A toothed belt that pulls a carriage along a rail turns back over a roller at one end. This fixed pin carries the roller and sets the belt's tension. Heights are from the top of the base plate.

- Base plate: 10 mm thick, with a 9 mm wide slot that allows 4 mm of adjustment each way. An M8 × 30 screw from below, with a 4 mm washer, clamps with 12 kN.
- Roller bearing: 12 × 28 × 8 mm, at heights 48 to 56; the roller's top is at 64.
- Belt load: two runs of 400 N each at peak, centred at height 52.
- Tension must be set by a screw and not slip back. The last rail post, 30 mm across, stands 47 mm from the pin's middle setting, within 2 mm of the slot's line.
- A cover closes the space at height 88.
- Dusty, sometimes damp.
- 10 a year.

The danger is tipping. The belt pulls 800 N at 52 mm, or 42 Nm, on a part held by one screw. A 44 mm foot under 12 kN stays flat up to about 12,000 × 0.044 / 8 = 66 Nm. A 20 mm foot would lift at 30.

The rest follows from one turned piece of stainless steel 303. Above the foot a 20 mm shank sees 800 × 34 = 27 Nm, or 35 MPa. It ends in a shoulder for the bearing and an 11.96 mm journal.

Friction alone should not hold the tension. The foot is 18 mm high to take an M6 jack screw at height 12, whose head bears on the rail post. The gap there is 10 mm at the middle setting and 6 mm at the closest, so a 4 mm head always fits. The M8 thread takes 16 mm of screw.

The part in build123d (millimetres):

```python
"""Idler stud."""

import math
from build123d import *

PLAY = 0.04  # between shaft and bore, at pilots and glued seats
PITCH = {2: 0.4, 2.5: 0.45, 3: 0.5, 4: 0.7, 5: 0.8, 6: 1, 8: 1.25, 10: 1.5}
BED_Z = 445
BED_T = 10
BED_TOP = BED_Z + BED_T
BELT_Z = 497
BELT_W = 20
BELT_MIDDLE = BELT_Z + BELT_W / 2
STUD_D = 12
STUD_OD = 20
PULLEY_BEARING = (12, 28, 8)
IDLER_FOOT = (44, 18)
IDLER_REACH = 16
JACK_Z = 12
JACK_REACH = 12


def corners(points):
    """The corners (r, z) of a turned section; a third number chamfers that corner."""
    out = []
    for before, (r, z, *edge), after in zip(points[-1:] + points[:-1], points, points[1:] + points[:1]):
        for other in (before, after) if edge else ():
            share = edge[0] / math.dist((r, z), other[:2])
            out.append((r + (other[0] - r) * share, z + (other[1] - z) * share))
        out += [] if edge else [(r, z)]
    return out


def outline(points, plane=Plane.XY):
    """A closed polygon on that plane, facing along its normal."""
    turning = sum(a[0] * b[1] - b[0] * a[1] for a, b in zip(points, points[1:] + points[:1]))
    return Face(Wire.make_polygon([plane.from_local_coords(p) for p in points[::1 if turning > 0 else -1]]))


def section(points):
    return outline(corners(points), Plane.XZ)


def under(z):
    """A face at z that looks down; its y is the piece's -y."""
    return Plane((0, 0, z), x_dir=(1, 0, 0), z_dir=(0, 0, -1))


def radial(r, angle, z):
    """A spot on a cylinder, looking outward."""
    return Rot(0, 0, angle) * Pos(r, 0, z) * Rot(0, 90, 0)


def tapped(d, reach):
    """The section of a blind tapped hole below z = 0, for a screw that reaches so far in."""
    depth = round(reach + 1.5 * PITCH[d] + 0.1, 1)
    core, end = round(d - PITCH[d] + 0.01, 1) / 2, depth + 2 * PITCH[d]
    return [(0, 0), (d / 2, 0), (d / 2, -depth), (core, -depth), (core, -end), (0, -end - 0.6 * core)]


def drilled(points):
    """The room that a hole of that section takes."""
    return Solid.revolve(section(points), 360, Axis.Z)


GUIDE_Z = BELT_Z - 2 - BED_TOP
GUIDE_SEAT = BELT_MIDDLE - PULLEY_BEARING[2] / 2 - BED_TOP
GUIDE_TOP = GUIDE_Z + BELT_W + 4
STUD_SHOULDER, JOURNAL_R = [(STUD_OD / 2, GUIDE_SEAT, 2), ((STUD_D - PLAY) / 2, GUIDE_SEAT)], (STUD_D - PLAY) / 2
IDLER_STUD = [(0, 0), (IDLER_FOOT[0] / 2, 0, 0.5), (IDLER_FOOT[0] / 2, IDLER_FOOT[1], 0.5), (STUD_OD / 2, IDLER_FOOT[1]), *STUD_SHOULDER, (JOURNAL_R, GUIDE_TOP, 0.5), (0, GUIDE_TOP)]
JACK = radial(IDLER_FOOT[0] / 2, 180, JACK_Z)

with BuildPart() as p:
    revolve(section(IDLER_STUD), Axis.Z)
    with Locations(under(0)):
        add(drilled(tapped(8, IDLER_REACH)), mode=Mode.SUBTRACT)
    with Locations(JACK):
        add(drilled(tapped(6, JACK_REACH)), mode=Mode.SUBTRACT)

result = p.part
```
